Four landing legs must be tied together inside a drone's thin plastic body, round its battery. Zero is the shelf in the body on which your part stands, on the body's axis.

The body is 60.4 mm square inside. The battery slides up through the middle when it is changed: 42.9 mm square, with corners of 10.8 mm radius. Power leads of 3.4 mm run up beside it, along the flats.

The leg hinges are blocks, 14.2 mm wide and 25 high. They stand on the diagonals with their backs 30.5 mm from the axis, from height 0 to 25. Each has two M2.5 screws, at heights 14.5 and 21, which reach 3.6 mm past its back.

In a hard landing each leg pushes up with 87 N and tips its block with 11 N m, top edge inward. The lower screw then pulls with about 920 N. 100 a year.

Plastic can't hold screws that pull with 920 N, so a closed metal ring takes the four blocks and sets their loads against each other. I mill it from 6061.

Outside it is a 60 mm square whose corners are cut flat at 30.5 mm from the axis, as seats for the blocks. It is 25 mm high, so that each block's whole back bears on it; the top edge is where a tipping block presses.

The metal goes where the screws are: 3.8 mm at the corners, which covers the 3.6 mm of thread, and 2 mm on the flats. The threads see about 50 MPa of shear. The screws end before the bore, so none can touch the battery.

The battery's corners pass with 0.8 mm to spare, and the flats leave 6.5 mm for the leads. The lower inside edge has a 1 mm chamfer to lead the battery in. Inside corners of 6.5 mm radius suit a stout cutter.

The model, in build123d:

```python
"""Leg ring. Joins the four leg blocks round the battery"""

import math
from build123d import *

BODY_W = 64
WALL = 1.8
SLIP = 0.2  # between the shell and the plates in it
PLATE_W = BODY_W - 2 * (WALL + SLIP)
CORNERS = (45, 135, 225, 315)
HIP_R = 36.5
BLOCK_BACK = 6
BLOCK_UNDER = 4
BLOCK_H = 25
BLOCK_SCREWS = (10.5, 17)
LEG_RING_WALL = 2
LEG_RING_CORNER = 3.8
LEG_RING_LEAD_IN = 1
COARSE = {2: 0.4, 2.5: 0.45, 3: 0.5, 4: 0.7, 6: 1}  # ISO metric pitches
DOWN = (Align.CENTER, Align.CENTER, Align.MAX)


def polar(r, turn, z=0):
    return (r * math.cos(math.radians(turn)), r * math.sin(math.radians(turn)), z)


def facing(at, outward):
    """The place of a screw or hole whose head looks outward."""
    return Plane(at, z_dir=outward).location


def tap_drill(d):
    return round(d - COARSE[d], 2)


def pilot_depth(d, depth):
    return round(depth + 3 * COARSE[d], 1)


def tapped(d, depth, blind=True):
    """A tapped hole down from each of the present locations."""
    Cylinder(d / 2, depth, align=DOWN, mode=Mode.SUBTRACT)
    if blind:
        Cylinder(tap_drill(d) / 2, pilot_depth(d, depth), align=DOWN, mode=Mode.SUBTRACT)


corner = HIP_R - BLOCK_BACK
with BuildPart() as ring:
    with BuildSketch():
        Rectangle(PLATE_W, PLATE_W)
        Rectangle(2 * corner, 2 * corner, 45, mode=Mode.INTERSECT)
    extrude(amount=BLOCK_H)
    with BuildSketch() as bore:
        Rectangle(PLATE_W - 2 * LEG_RING_WALL, PLATE_W - 2 * LEG_RING_WALL)
        Rectangle(2 * (corner - LEG_RING_CORNER), 2 * (corner - LEG_RING_CORNER), 45, mode=Mode.INTERSECT)
        fillet(bore.vertices(), 6.5)
    extrude(amount=BLOCK_H, mode=Mode.SUBTRACT)
    chamfer(ring.faces().sort_by(Axis.Z)[0].inner_wires()[0].edges(), LEG_RING_LEAD_IN)  # for the battery
    with Locations(*[facing(polar(corner, t, BLOCK_UNDER + z), polar(1, t)) for t in CORNERS for z in BLOCK_SCREWS]):
        tapped(2.5, LEG_RING_CORNER, blind=False)

result = ring.part
```
